This rod carries a small air cylinder's thrust from the piston to the load. Datum: the seat on which it bears in the piston; forward is positive.

- The piston's socket round it is 10 mm in diameter and straight up to +4.9 mm. A 7.5 x 1.5 mm O-ring seals there.
- Behind the seat a 7 mm hole runs through the piston set to the rear rod, whose end face is at -11.5 mm and is tapped M7 x 0.75, 13 mm deep. This joint clamps the set with 3.6 kN.
- The front bush has a 10.03 mm bore. With the rod retracted, the cylinder's nose ends at +98.2 mm.
- The load takes 20 mm of M10 x 1.25 thread, with its tip at +128 mm.
- A spanner must hold the rod even when retracted.
- Thrust is 412 N, blows 1.5 kN.
- 10,000 a year.

A sliding seal needs a hard, smooth surface, so the rod is C45, turned, ground to 9.94 mm and hard chromed to 9.98 mm. That leaves 0.05 mm in the bush.

The rear end is an M7 stud behind a centring shank. The shank is turned to 6.93 mm and plated to 6.97 mm for the 7 mm hole. It ends 0.5 mm before the rear rod, so the two rods clamp the piston set and not each other. The stud's 5.9 mm neck carries 3,600 N / 27.3 mm² = 132 MPa of tension.

The O-ring groove is centred at 2.8 mm, well inside the straight socket. Its 7.6 mm floor squeezes the cord by 20%.

Spanner flats 8 mm apart are milled just behind the front thread. They run out 1.8 mm outside the nose when the rod is retracted, so they never reach the wiper.

The model, in build123d:

```python
"""Working rod. Origin on the shoulder that bears on the piston, tip toward +Z."""

from build123d import *

ROD_D = 10
STROKE = 50
BODY_L = 76 + STROKE  # between the mounting shoulders
FRONT_REACH = 44
EDGE, LEAD_IN = 0.5, 0.3  # gap from the shank's end to the rear rod, and chamfer round the seat
CORD, O_GROOVE_W, O_GAP = 1.5, 2, 1.2
ROD_RING_AT = 2.8
CHROME, ROD_PLAY = 0.02, 0.02  # 10 f8 as plated. Ground and chromed here, as the shop has no ready chromed 10 mm bar
ROD_THREAD_L = 22
TIP_CHAMFER = 1
ROD_RELIEF_D, ROD_RELIEF_L, ROD_RAMP = 8.3, 2, 1.5  # the ramp leads the rod seal on
ROD_AF, ROD_FLAT_L = 8, 5  # the working rod's spanner flats, from the thread's root; they run out at 45 degrees, short of the wiper
ROD_FLAT_R, ROD_FLAT_LEAD = 0.4, 1.9  # their corners, and their start in the relief
SHANK_D, SHANK_PLAY = 7, 0.03  # centres piston and holder; the play is that left after plating
STUD_D = 7
STUD_L = 11
STUD_CHAMFER = 0.6
STUD_RELIEF_D, STUD_RELIEF_L = 5.9, 2
PISTON_L = 14
HOLDER_L = 6
PISTON_SOCKET, HOLDER_SOCKET = 6, 2.5  # depth of the rods' seats
ROD_GROUND_D, SHANK_TURNED_D = ROD_D - ROD_PLAY - 2 * CHROME, SHANK_D - SHANK_PLAY - 2 * CHROME
ROD_GROOVE_D = ROD_D - 2 * O_GAP
STACK_L = PISTON_L + HOLDER_L
FRONT_ROD_L = FRONT_REACH + (BODY_L + STROKE - STACK_L) / 2 + PISTON_SOCKET
SHANK_L = STACK_L - PISTON_SOCKET - HOLDER_SOCKET - EDGE  # ends short, so that the rods clamp the stack
SHANK_CONE = (SHANK_TURNED_D - STUD_RELIEF_D) / 2  # leads from the stud's relief up to the shank


def rims(part, *places):
    """The round edges about the axis at each (diameter, z)."""
    return [edge for edge in part.edges().filter_by(GeomType.CIRCLE) for d, z in places
            if abs(2 * edge.radius - d) < 1e-3 and (edge.arc_center - Vector(0, 0, z)).length < 1e-3]


def half_section(*points):
    """A closed outline of (radius, z), to be revolved."""
    with BuildSketch(Plane.XZ, mode=Mode.PRIVATE) as section:
        with BuildLine():
            Polyline(*points, close=True)
        make_face()
    return section.sketch


def threaded_end(tip, length, d, tip_chamfer, relief_d, relief_l, way=1):
    """Outline of an outside thread from its tip to the end of its relief."""
    r, neck, root = d / 2, relief_d / 2, tip - way * length
    return [(r - tip_chamfer, tip), (r, tip - way * tip_chamfer), (r, root + way * relief_l),
            (neck, root + way * (relief_l - r + neck)), (neck, root)]


def rod_end(tip, length):
    """Outline of an M10 x 1.25 rod end, with the ramp up to the ground diameter."""
    return [*threaded_end(tip, length, ROD_D, TIP_CHAMFER, ROD_RELIEF_D, ROD_RELIEF_L), (ROD_GROUND_D / 2, tip - length - ROD_RAMP)]


def stud_end():
    return threaded_end(-SHANK_L - STUD_L, STUD_L, STUD_D, STUD_CHAMFER, STUD_RELIEF_D, STUD_RELIEF_L, way=-1)


root, rise = FRONT_ROD_L - ROD_THREAD_L, ROD_D - ROD_AF
with BuildPart() as rod:
    revolve(half_section((0, FRONT_ROD_L), *rod_end(FRONT_ROD_L, ROD_THREAD_L), (ROD_GROUND_D / 2, 0), (SHANK_TURNED_D / 2, 0),
                         (SHANK_TURNED_D / 2, SHANK_CONE - SHANK_L), *stud_end()[::-1], (0, -SHANK_L - STUD_L)), Axis.Z)
    chamfer(rims(rod, (ROD_GROUND_D, 0)), LEAD_IN)
    # Groove for the O-ring that seals the rod in the piston
    with BuildSketch(Plane.XZ):
        with Locations((ROD_GROOVE_D / 2, ROD_RING_AT)):
            Rectangle(CORD, O_GROOVE_W, align=(Align.MIN, Align.CENTER))
    revolve(axis=Axis.Z, mode=Mode.SUBTRACT)
    # Spanner flats
    with BuildSketch(Plane.XZ) as flats:
        with BuildLine():
            Polyline((ROD_AF / 2, root + ROD_FLAT_LEAD), (ROD_AF / 2, root - ROD_FLAT_L), (ROD_AF / 2 + rise, root - ROD_FLAT_L - rise),
                     (ROD_AF / 2 + rise, root + ROD_FLAT_LEAD), close=True)
        make_face()
        fillet(flats.vertices().group_by(Axis.X)[0], ROD_FLAT_R)
        mirror(about=Plane.YZ)
    extrude(amount=ROD_D, both=True, mode=Mode.SUBTRACT)

result = rod.part
```
